- Holds three 40 mm fans behind the rear vents of a rack unit and leads their air out.
- Datum: centre of the vent field, on the inner face of a 3 mm stainless plate; minus is into the unit, mm.
- The plate has a window 130 wide and 50 high there. Beyond it, 3 from the datum, lie 65 vents of 5 mm on a 10 mm grid, 13 by 5.
- Fans: 40 x 40 x 28, bore 38, holes 32 apart, 45 g each. They must be changeable from inside the unit.
- Air: 5.5 l/s in all, and every vent should carry its share.
- Room on the plate: 69 to the right, 82 to the left, 54 up, 49 down; 60 deep with the fans.
- 500 a year.

Fans set straight on the plate would blow only through the vents in front of their blades. Standing them 15 mm back on a box lets the air spread over the whole field. The 65 vents have 1,276 mm², so 5.5 l/s leaves at 4.3 m/s.

The box is 1 mm 304, since it is spot welded to a stainless plate. It is turret punched as a flat cross and folded. Inside it measures 132 x 52 mm, 1 mm clear of the window all round. Flanges above and below take the welds and reach 38.5 mm from the centre, within the room given. The folded corners are left open and leak a little air, which costs less than welding them.

The back has three 36 mm holes, 41 mm apart, which leaves 1 mm between fans. Each fan is held by two screws on a diagonal. Their M3 threads are cut in collars drawn 1 mm into the box, which doubles the thread to 2 mm, and the screws are reached from inside the unit.

CAD program (CadQuery, mm):

```python
"""Fan box."""

import cadquery as cq

SIDES = (-1, 1)
COVER_T = 1
SHEET_T = 1.5
BEND = 2 * SHEET_T
POCKET_FLANGE = 12
FAN = 40
FAN_BORE = 38
FAN_HOLES = 32
PLENUM, PLENUM_DEPTH = (130, 50), 15
FAN_X = [i * (FAN + 1) for i in (-1, 0, 1)]
FAN_SCREWS = [(x + s * FAN_HOLES / 2, s * FAN_HOLES / 2) for x in FAN_X for s in SIDES]


def holes(d, places, depth):
    """Plugs that reach from the back into the metal behind it."""
    return (
        cq.Workplane("XY", origin=(0, 0, -PLENUM_DEPTH))
        .pushPoints(places)
        .circle(d / 2)
        .extrude(depth)
    )


def cup(length, height, depth):
    """An open box of thin sheet, with a flange along two sides for spot welds."""
    t, x, y = COVER_T, length / 2, height / 2
    flange = y + 1.5 * t + POCKET_FLANGE
    # floor and long sides, with their flanges
    sides = (
        cq.Workplane("YZ")
        .moveTo(0, -depth)
        .lineTo(y, -depth)
        .tangentArcPoint((y + 2 * t, 2 * t - depth), relative=False)
        .lineTo(y + 2 * t, -2 * t)
        .tangentArcPoint((y + 3 * t, -t), relative=False)
        .lineTo(flange, -t)
        .lineTo(flange, 0)
        .lineTo(y + 3 * t, 0)
        .tangentArcPoint((y + t, -2 * t), relative=False)
        .lineTo(y + t, 2 * t - depth)
        .tangentArcPoint((y, t - depth), relative=False)
        .lineTo(0, t - depth)
        .close()
        .extrude(length / 2, both=True)
        .mirror("XZ", union=True)
    )
    # floor and short ends
    ends = (
        cq.Workplane("XZ")
        .moveTo(0, -depth)
        .lineTo(x, -depth)
        .tangentArcPoint((x + 2 * t, 2 * t - depth), relative=False)
        .lineTo(x + 2 * t, -0.3)
        .lineTo(x + t, -0.3)
        .lineTo(x + t, 2 * t - depth)
        .tangentArcPoint((x, t - depth), relative=False)
        .lineTo(0, t - depth)
        .close()
        .extrude(height / 2, both=True)
        .mirror("YZ", union=True)
    )
    return sides.union(ends)


result = (
    cup(*PLENUM, PLENUM_DEPTH)
    .union(holes(3 + COVER_T, FAN_SCREWS, 2 * COVER_T))
    .cut(holes(3, FAN_SCREWS, BEND))
    .cut(holes(FAN_BORE - 2, [(x, 0) for x in FAN_X], COVER_T))
)
```
